Design the foot of a robot arm, which also houses its controller. Datum: centre of the underside, Z up, X to the connector side.

- Pedestal: four M5 threads on a 96 mm circle at ±60° and ±135°; 130 mm across.
- Joint output above: face at z = 86.5, 20 mm boss, eight M4 threads on a 44 mm circle from 0°, 3 mm pin on that circle at -67.5°.
- Turning shoulder: 75 mm spigot down to z = 87.5; 82 mm body from z = 100, with a zero mark at 90° that needs its match on the foot.
- Controller: 69 mm boards and cable up to z = 78, put in from below. Two boards reach out to x = 43.5 between y = -7 and 27. The cable goes on up the axis into the joint, through a grommet for a 20 mm hole.
- Bottom plate: 4 mm thick, 85.4 mm across, 54.4 mm wide out to x = 43.7; M2.5 screws on a 79 mm circle at 70°, 150°, 210°, 290°.
- Panel: at x = 44, 66 mm wide, 72.4 mm high; M2.5 screws at y = ±30.2, z = 7 and 67. Sockets fill y ±26, up to z = 66.

Loads: 130 N m tilting, 120 N m twisting. Indoors; 400 a year.

One hollow body has to carry the arm and take the controller from below. I cast it in A356 in sand with a core, then machine the faces. Foot and neck lean 1.1° for draft.

- A 72 mm bore passes the 69 mm boards and lets a long key reach the eight M4 screws.
- The plate under the joint is 7 mm thick where it is faced for screw heads, and 8.5 mm outside that.
- Above it, a 76 mm pocket clears the spigot by 0.5 mm all round. That leaves 3 mm of neck wall at the 82 mm top.
- The foot is 107 mm across and 9 mm thick under the bolts. The two bolt pairs stand 58 mm apart along X, so tilting pulls 130 / 0.058 / 2 = 1.1 kN on each M5. Recesses in the flare give the heads room.
- The bottom recess is 4.5 mm deep, so the 4 mm plate stays clear of the pedestal.
- A 55 × 67.5 mm window passes the sockets and leaves a frame for the panel's screws.

The model, in CadQuery:

```python
"""Base."""

import math
import cadquery as cq

SHOULDER_HEIGHT = 162.5
SEAM_GAP = 0.5  # between two links that turn on each other
LEAD_IN = 0.4
PITCH = {2: 0.4, 2.5: 0.45, 3: 0.5, 4: 0.7}
CLEARANCE = {2: 2.4, 2.5: 2.9, 3: 3.4, 4: 4.5, 5: 5.5}

# the large module
FLANGE_THICK = 8
PILOT = 20  # the flange's boss and the bore of the output bearing
OUTPUT = (44, 4, 8)  # screws that hold the next link: circle, thread, count
DOWEL_D = 3

# the barrel above the base; lengths count from the centre of its dome
SEAM = 62.5
MOUNT = 68  # the module's mounting face
SPIGOT = 75  # diameter of what reaches past the seam into the next link
CLOCK = -90  # turns the module's sockets toward the other barrel

ZERO_MARK = (2, 0.8, 2.5)  # a dimple on each side of seams 1 and 2: diameter, depth, distance from the seam
FOOT_D, FOOT_RIM, FLARE_TOP, NECK_D, BASE_BORE, BASE_PLATE = 107, 9, 37, 82, 72, 7
SPOT_DEPTH = 1.5
BASE_SPOT = 54
BASE_TOP = SHOULDER_HEIGHT - SEAM - SEAM_GAP
BASE_FACE = SHOULDER_HEIGHT - MOUNT - FLANGE_THICK
FOOT_BOLTS, BOLT_RECESS = (96, 5, (60, 135, 225, 300)), (5.8, 22)  # circle, thread, angles: two stand aside for the panel's box; radius and flare of the recess
CAST_DRAFT = 1.1  # foot, neck and the panel's box lean by this much
PANEL_X, PANEL_WIDTH, PANEL_HEIGHT, PANEL_THICK, PANEL_FRAME = 44, 66, 73, 2, 5.5
PANEL_SCREWS = [(y, z) for y in (-30.2, 30.2) for z in (7, 67)]
COVER_D, COVER_THICK, COVER_DEPTH, COVER_SCREWS = 86, 4, 4.5, (79, 2.5, (70, 150, 210, 290))
SLOPE = math.tan(math.radians(CAST_DRAFT))
WINDOW_WIDTH, WINDOW_HEIGHT = PANEL_WIDTH - 2 * PANEL_FRAME, PANEL_HEIGHT - PANEL_FRAME


def polar(radius, angle):
    return radius * math.cos(math.radians(angle)), radius * math.sin(math.radians(angle))


def spots(circle, angles):
    return [polar(circle / 2, angle) for angle in angles]


def turned(points):
    """A half section (radius, z) turned about Z."""
    return cq.Workplane("XZ").polyline(points).close().revolve(360, (0, 0, 0), (0, 1, 0))


def blind(thread, grip):
    """The cutter, down from the origin, of a hole drilled and tapped for a screw that takes so much thread."""
    r, core = thread / 2, (thread - PITCH[thread]) / 2
    tap, depth = grip + 1.5 * PITCH[thread], grip + 3.5 * PITCH[thread]
    return turned([(0, 1), (r, 1), (r, -tap), (core, -tap), (core, -depth), (0, -depth - 0.36 * core)]).val()


def bolt_recess():
    radius, flare = BOLT_RECESS
    sections = []
    for r, z in ((radius, FOOT_RIM), (radius + FLARE_TOP * SLOPE, FOOT_RIM + FLARE_TOP)):
        x, y = polar(r, 90 + flare)
        dx, dy = polar(2 * r, flare)
        sections.append(
            cq.Workplane("XY", origin=(0, 0, z))
            .moveTo(x, y)
            .threePointArc((-r, 0), (x, -y))
            .lineTo(x + dx, -y - dy)
            .lineTo(x + dx, y + dy)
            .close()
            .val()
        )
    return cq.Solid.makeLoft(sections, True)


def base_body():
    """The base's outside: foot, flare, neck, the box behind the panel and the bolt recesses."""
    body = turned([
        (0, 0),
        (FOOT_D / 2, 0),
        (FOOT_D / 2 - FOOT_RIM * SLOPE, FOOT_RIM),
        (NECK_D / 2 + (BASE_TOP - FLARE_TOP) * SLOPE, FLARE_TOP),
        (NECK_D / 2, BASE_TOP),
        (0, BASE_TOP),
    ])
    body = body.edges("%CIRCLE").filter(lambda e: 1 < e.Center().z < BASE_TOP - 1).fillet(5)

    recess = bolt_recess()
    for angle in FOOT_BOLTS[2]:
        x, y = polar(FOOT_BOLTS[0] / 2 + 0.7, angle)
        body = body.cut(cq.Workplane(obj=recess.moved(cq.Location((x, y, 0), (0, 0, 1), angle))))

    foot = PANEL_WIDTH / 2 + PANEL_HEIGHT * SLOPE
    box = (
        cq.Workplane("YZ", origin=(FOOT_D / 6, 0, 0))
        .polyline([(-foot, 0), (foot, 0), (PANEL_WIDTH / 2, PANEL_HEIGHT), (-PANEL_WIDTH / 2, PANEL_HEIGHT)])
        .close()
        .extrude(PANEL_X - FOOT_D / 6)
        .edges("|X and >Z")
        .fillet(2)
    )
    return body.union(box)


def cover_outline():
    return (
        cq.Workplane("XY")
        .circle(COVER_D / 2)
        .extrude(COVER_DEPTH)
        .union(cq.Workplane("XY").box(PANEL_X, WINDOW_WIDTH, COVER_DEPTH, centered=(False, True, False)))
        .edges("|Z")
        .edges("<X")
        .fillet(3)
    )


def base_window():
    return (
        cq.Workplane("YZ", origin=(PANEL_X + 1, 0, -10))
        .rect(WINDOW_WIDTH, WINDOW_HEIGHT + 10, centered=(True, False))
        .extrude(10 - PANEL_X)
        .edges("|X and >Z")
        .fillet(5)
    )


pocket, ceiling = (SPIGOT + 1) / 2, BASE_FACE - BASE_PLATE

bore = turned([
    (0, 0),
    (BASE_BORE / 2, 0),
    (BASE_BORE / 2, ceiling - SPOT_DEPTH - 3),
    (BASE_BORE / 2 - 3, ceiling - SPOT_DEPTH),
    (BASE_SPOT / 2, ceiling - SPOT_DEPTH),
    (BASE_SPOT / 2, ceiling),
    (PILOT / 2, ceiling),
    (PILOT / 2, BASE_FACE - LEAD_IN),
    (PILOT / 2 + LEAD_IN, BASE_FACE),
    (pocket, BASE_FACE),
    (pocket, BASE_TOP),
    (0, BASE_TOP),
])

part = (
    base_body()
    .cut(cq.Workplane("YZ", origin=(PANEL_X, 0, 0)).rect(2 * FOOT_D, 2 * FOOT_D).extrude(FOOT_D))
    .cut(bore)
    .cut(base_window())
    .cut(cover_outline())
)

# for the bottom plate and the pedestal
cover_hole = blind(COVER_SCREWS[1], 10 - COVER_THICK).mirror("XY")
cover_holes = (
    cq.Workplane("XY", origin=(0, 0, COVER_DEPTH))
    .pushPoints(spots(COVER_SCREWS[0], COVER_SCREWS[2]))
    .eachpoint(lambda place: cover_hole.moved(place), True)
)
foot_holes = (
    cq.Workplane("XY", origin=(0, 0, -1))
    .pushPoints(spots(FOOT_BOLTS[0], FOOT_BOLTS[2]))
    .circle(CLEARANCE[FOOT_BOLTS[1]] / 2)
    .extrude(FOOT_RIM + 2)
)

# for the joint's output
output_holes = (
    cq.Workplane("XY", origin=(0, 0, ceiling - 1))
    .polarArray(OUTPUT[0] / 2, CLOCK, 360, OUTPUT[2])
    .circle(CLEARANCE[OUTPUT[1]] / 2)
    .extrude(BASE_PLATE + 1.5)
)
dowel_hole = (
    cq.Workplane("XY", origin=(0, 0, ceiling - 1))
    .pushPoints(spots(OUTPUT[0], [CLOCK + 180 / OUTPUT[2]]))
    .circle(DOWEL_D / 2)
    .extrude(BASE_PLATE + 1.5)
)

# for the panel
panel_hole = blind(2.5, 6 - PANEL_THICK)
panel_holes = (
    cq.Workplane("YZ", origin=(PANEL_X, 0, 0))
    .pushPoints(PANEL_SCREWS)
    .eachpoint(lambda place: panel_hole.moved(place), True)
)

# the zero mark
mark_r, mark_depth = ZERO_MARK[0] / 2, ZERO_MARK[1]
zero_mark = (
    cq.Workplane("XY", origin=(0, NECK_D / 2, BASE_TOP - ZERO_MARK[2]))
    .polyline([(0, 1), (mark_r, 1), (mark_r, -mark_depth), (0, -mark_depth - 0.36 * mark_r)])
    .close()
    .revolve(360, (0, 0, 0), (0, 1, 0))
)

for holes in (cover_holes, foot_holes, output_holes, dowel_hole, panel_holes, zero_mark):
    part = part.cut(holes)

result = part
```
